A wire feeding gantry needs a plate for its warnings at the operator's eye level. It is fixed to the front of a 100 mm wide steel post whose corners are rounded to 12 mm, on four M3 threaded holes at 72 mm across and 92 mm up, centred 59 mm below the post's top. It carries no load, but it is wiped often and hangs in welding dust for the machine's life; 30 a year are enough.

Wiping wears paint off, so the plate should not rust where it is bare. Aluminium 5052 sheet does that, and 1 mm is stiff enough to lie flat between screws 92 mm apart.

The outline follows from the holes. A 6 mm margin round their centres gives 84 x 104 mm and leaves 4.3 mm of metal outside each 3.4 mm hole. The post is flat for 76 mm of its width, so the screws, 36 mm either side of the middle, sit on the flat, and only the last 4 mm of each edge stands over the rounding. The corners have a 4 mm radius so that they don't catch a cloth.

At 30 a year a punching tool would not pay. The plate is laser-cut and tumbled to take off the burr.

Warnings printed on the bare metal would wear off as paint does. So the tumbled plate is anodised 15 µm deep, the warnings are printed in dye that soaks into the open oxide layer, and the layer is then sealed. A cloth rubs on hard oxide, and the dye lies within it. The layer narrows the holes by less than 0.02 mm, so they need no allowance.

CAD program (build123d, mm):

```python
"""Sign. It is anodised after tumbling, with its warnings dyed into the oxide layer and sealed there."""

from build123d import *

SIDES = (-1, 1)
CLEAR = {3: 3.4, 4: 4.5, 5: 5.5, 6: 6.6, 8: 9, 10: 11, 12: 13.5}  # clearance holes by thread
SIGN_W = 84
SIGN_H = 104
SIGN_T = 1
SIGN_PITCH = (72, 92)


def grid(pitch):
    return [(i * pitch[0] / 2, j * pitch[1] / 2) for i in SIDES for j in SIDES]


with BuildPart() as sign:
    with BuildSketch():
        RectangleRounded(SIGN_W, SIGN_H, 4)
        with Locations(grid(SIGN_PITCH)):
            Circle(CLEAR[3] / 2, mode=Mode.SUBTRACT)
    extrude(amount=SIGN_T)

result = sign.part
```
